The circuit board that runs a spraying drone's pumps needs a shelter under the hub. The hub's underside is a flat aluminium plate. Below it there is room 140 mm wide between two tubes and 35 mm deep, so that a hand still reaches the tank's caps. The board measures 68 by 50 by 1.6 mm, with parts up to 15 mm high. Its four holes for 2.2 mm screws lie 30 mm to either side of the middle, 8 mm behind it and 21 mm ahead. Six leads of 2 to 4 mm leave to the rear, 11 mm apart, already fitted with plugs. Mist and rinsing water come from all sides. 200 a year.

The plate above is flat, so it can be the lid, and the box is simply a tray that hangs from it. At 200 a year it is printed in PA12 powder.

It measures 76 by 58 by 25 mm with 1.6 mm walls, which leaves about 2.4 mm round the board. Four posts lift the board 4 mm off the floor, and an 8 mm hole in the middle drains it. Over the mouth of a 3 mm hole, surface tension could hold 4 x 0.072 / (9810 x 0.003) = 0.0098 m of water. That is 8 mm over the floor, and would wet the board. Over an 8 mm hole it holds 0.0037 m, so about 2 mm stays on the floor at most. Above the board remain 17.8 mm for its 15 mm parts.

The leads already have their plugs, so closed holes would be no use. Six slots, 6 mm wide, run down from the rear wall's open edge, and the leads are laid in from above. Left open, the slots would let rinsing water in: they are 17 mm deep and end 0.8 mm above the board, and even a 4 mm lead fills only 13 of a slot's 98 mm². So each slot is filled round its lead with neutral-cure silicone, level with the rim. It cures for a day before the box is hung, or it would stick to the plate. To free a lead, its silicone is cut out and later renewed. Some water can still creep in under the plate or splash up through the drain, so the board's designer is asked for 0.05 mm of lacquer on both faces, with the sockets masked. Two ears, 3 mm thick, take M3 screws 43 mm to either side of the middle. The box so comes off from below, 96 mm over its ears.

CAD program (build123d, mm):

```python
"""Driver box. Open at the top: the hub's plate is its lid, with its underside at z = 0. The rear is at +y. It unscrews from below."""

from build123d import *

CLEAR_M3 = 3.4
SMALL_PILOT = 1.7
BOX = (76, 58, 25)
BOX_WALL = 1.6
BOX_SCREW = 43
FLANGE_T = 3
DRIVER_SCREW = (30, (8, -21))
DRIVER_POST = 4
TERMINALS = {"sensor 2": -27.5, "pump 2": -16.5, "signal": -5.5, "supply": 5.5, "pump 1": 16.5, "sensor 1": 27.5}
CUT = Mode.SUBTRACT
DRIVER_SCREWS = [(side * DRIVER_SCREW[0], y) for side in (1, -1) for y in DRIVER_SCREW[1]]


def discs(points, d, plane=Plane.XY):
    with BuildSketch(plane) as sketch:
        with Locations(*points):
            Circle(d / 2)
    return sketch.sketch


def oblong(length, width, radius, plane=Plane.XY, at=(0, 0)):
    with BuildSketch(plane) as sketch:
        with Locations(at):
            RectangleRounded(length, width, radius) if radius else Rectangle(length, width)
    return sketch.sketch


def level(z):
    return Plane.XY.offset(z)


def peg(d, start, end, mode=Mode.ADD, taper=0):
    way = Vector(end) - Vector(start)
    extrude(discs([(0, 0)], d, Plane(start, z_dir=way)), amount=way.length, taper=taper, mode=mode)


length, width, high = BOX
with BuildPart() as box:
    extrude(oblong(length, width, 4), amount=-high)
    extrude(oblong(2 * BOX_SCREW + 10, 14, 4), amount=-FLANGE_T)
    extrude(oblong(length - 2 * BOX_WALL, width - 2 * BOX_WALL, 2.4), amount=BOX_WALL - high, mode=CUT)
    extrude(discs([(BOX_SCREW, 0), (-BOX_SCREW, 0)], CLEAR_M3), amount=-FLANGE_T, mode=CUT)
    extrude(discs(DRIVER_SCREWS, 5.5, level(BOX_WALL - high)), amount=DRIVER_POST)
    extrude(discs(DRIVER_SCREWS, SMALL_PILOT, level(-high)), amount=BOX_WALL + DRIVER_POST, mode=CUT)
    for x in TERMINALS.values():
            extrude(oblong(6, 34, 2.9, Plane.XZ.offset(-width / 2), (x, 0)), amount=BOX_WALL, mode=CUT)     # filled with silicone round its lead
    peg(8, (0, 0, -high), (0, 0, BOX_WALL - high), CUT)     # drain, too wide for water to stand up to the board

result = box.part
```
